Three planets of 34 teeth, module 0.4 and 20° pressure angle, roll inside this fixed gear of a robot joint, on a radius of 9.4 mm, and load it with 4.8 N m at peak. It sits in an aluminium housing with a 36.0 mm bore, against a rib with a 34.4 mm bore; measured back from that rib, the planets fill 0 to 5 mm, the housing widens to 36.98 mm at 4.8 mm, and a ball bearing whose outer ring spans 34.9 to 37 mm starts at 5.6 mm and needs a seat there. A 2 mm key pin reaches in from the housing to a radius of 17.45 mm, the unit warms to 80 °C, and 5,000 gears are needed a year.

The centre distance settles the tooth count: 34 + 2 x 9.4 / 0.4 = 81. Each mesh carries about 105 N over 5 mm, and on a hollow flank that is only some 430 MPa of contact stress. Tempered 42CrMo4 takes it without hardening after cutting.

I turn the blank from tube and broach the teeth. The broach needs a clear way through, so the collar that meets the bearing has a 35 mm bore, outside the 33.4 mm tooth roots. That collar is 0.6 mm high and 36.9 mm across.

The outside is 36.06 mm, so the gear stays pressed in the aluminium when warm. A keyway 2.05 mm wide backs up the press; at 0.6 mm deep it leaves 0.7 mm behind the tooth roots, against 1.3 mm elsewhere. The teeth are thinned by 0.025 mm, part of which the press takes back.

The part in build123d (millimetres):

```python
"""Ring gear. The teeth's rear end lies on z = 0, the housing's rib at z = 5 and the bearing at z = -0.6."""

import math
from build123d import *

LEAD = 0.3  # lead-in chamfer
EDGE = 0.15  # broken edge
COVER_H = 5
SLEEVE_H = 32
BAND_H = 4.5
MAIN_W = 4
MAIN_PROUD = 1
MODULE = 0.4
RING_TEETH = 81
BACKLASH, RING_BACKLASH = 0.01, 0.025  # off an outer gear's teeth, and off the ring's, where the press fit takes back a part
GEAR_W = 5
RING_GEAR_SEAT, RING_GEAR_PRESS = 36, 0.06
COLLAR_D, COLLAR_BORE = 36.9, 35  # on the ring gear: the rear 6706's abutment to DIN 5418
BROACH_PILOT_D = MODULE * (RING_TEETH - 2) - 0.04
KEY_D = 2
KEY_DEPTH = 0.6
KEY_PLAY = 0.05
KEY_ANGLE = 180
THRUST_T = 0.2
PLANET_FLOAT = 0.1  # on each side
POST_H = GEAR_W + 2 * (THRUST_T + PLANET_FLOAT)
Z_BAND = COVER_H + SLEEVE_H
Z_RING = Z_BAND + BAND_H
Z_MAIN = Z_RING + MAIN_PROUD - MAIN_W
Z_FLANGE = Z_MAIN - LEAD
Z_POST = Z_FLANGE - POST_H
Z_GEAR = Z_POST + THRUST_T + PLANET_FLOAT
Z_HOUSING = Z_POST - LEAD - MAIN_W
COLLAR_H = Z_GEAR - Z_HOUSING - MAIN_W
RING_GEAR_OUTSIDE = [
    (COLLAR_D, -COLLAR_H, EDGE), (COLLAR_D, 0, 0),
    (RING_GEAR_SEAT + RING_GEAR_PRESS, LEAD, 0), (RING_GEAR_SEAT + RING_GEAR_PRESS, GEAR_W, LEAD),
]
RING_GEAR_INSIDE = [(COLLAR_BORE, -COLLAR_H, EDGE), (COLLAR_BORE, 0, 0), (BROACH_PILOT_D, 0, LEAD), (BROACH_PILOT_D, GEAR_W, LEAD)]


def polar(radius, degrees):
    return (radius * math.cos(math.radians(degrees)), radius * math.sin(math.radians(degrees)))


def half_section(outside, inside):
    """Half the section of a turned piece, on the XZ plane."""
    corners = outside + inside[::-1]
    with BuildSketch(Plane.XZ) as section:
        Polygon(*[(d / 2, z) for d, z, _ in corners], align=None)
        for d, z, edge in corners:
            if edge:
                chamfer(section.vertices().sort_by_distance((d / 2, z, 0))[0], edge)
    return section.sketch


def tooth_flank(module, teeth, shift, thinned, addendum, dedendum):
    """Radius and half angle of an involute tooth at five places from root to tip."""
    pressure, pitch = math.radians(20), module * teeth / 2
    base, root, tip = pitch * math.cos(pressure), pitch + module * (shift - dedendum), pitch + module * (shift + addendum)
    half = (module * (math.pi / 2 + 2 * shift * math.tan(pressure)) - thinned) / (2 * pitch) + math.tan(pressure) - pressure
    first, last = (math.sqrt(max((r / base) ** 2 - 1, 0)) for r in (root, tip))
    rolls = [first + (last - first) * k / 4 for k in range(5)]
    return root, [(base * math.hypot(1, t), math.degrees(half - t + math.atan(t))) for t in rolls]


def gear_sketch(module, teeth, shift=0, thinned=BACKLASH, addendum=1, dedendum=1.25):
    """A 20 degree spur gear with a tooth on +X."""
    # the roots' fillets are left off
    root, flank = tooth_flank(module, teeth, shift, thinned, addendum, dedendum)
    (foot_r, foot), (tip_r, tip), step = flank[0], flank[-1], 360 / teeth
    with BuildLine() as tooth:
        for side in (-1, 1):
            Spline(*[polar(radius, side * angle) for radius, angle in flank])
            if foot_r > root + 0.001:
                Line(polar(root, side * foot), polar(foot_r, side * foot))
        Line(polar(tip_r, -tip), polar(tip_r, tip))
        Line(polar(root, foot), polar(root, step - foot))
    with BuildSketch() as gear:
        make_face([edge.rotate(Axis.Z, k * step) for k in range(teeth) for edge in tooth.edges()])
    return gear.sketch


UP = (Align.CENTER, Align.CENTER, Align.MIN)


def ring_gear_bore():
    """The room inside the ring gear: an outer gear whose teeth are the ring's gaps."""
    return gear_sketch(MODULE, RING_TEETH, thinned=-RING_BACKLASH, addendum=1.25, dedendum=1)


with BuildPart() as gear:
    revolve(half_section(RING_GEAR_OUTSIDE, RING_GEAR_INSIDE))
    with Locations((0, 0, -COLLAR_H)), PolarLocations(RING_GEAR_SEAT / 2, 1, KEY_ANGLE):
        Box(2 * KEY_DEPTH, KEY_D + KEY_PLAY, COLLAR_H + GEAR_W, align=UP, mode=Mode.SUBTRACT)
    extrude(ring_gear_bore(), amount=GEAR_W, mode=Mode.SUBTRACT)

result = gear.part
```
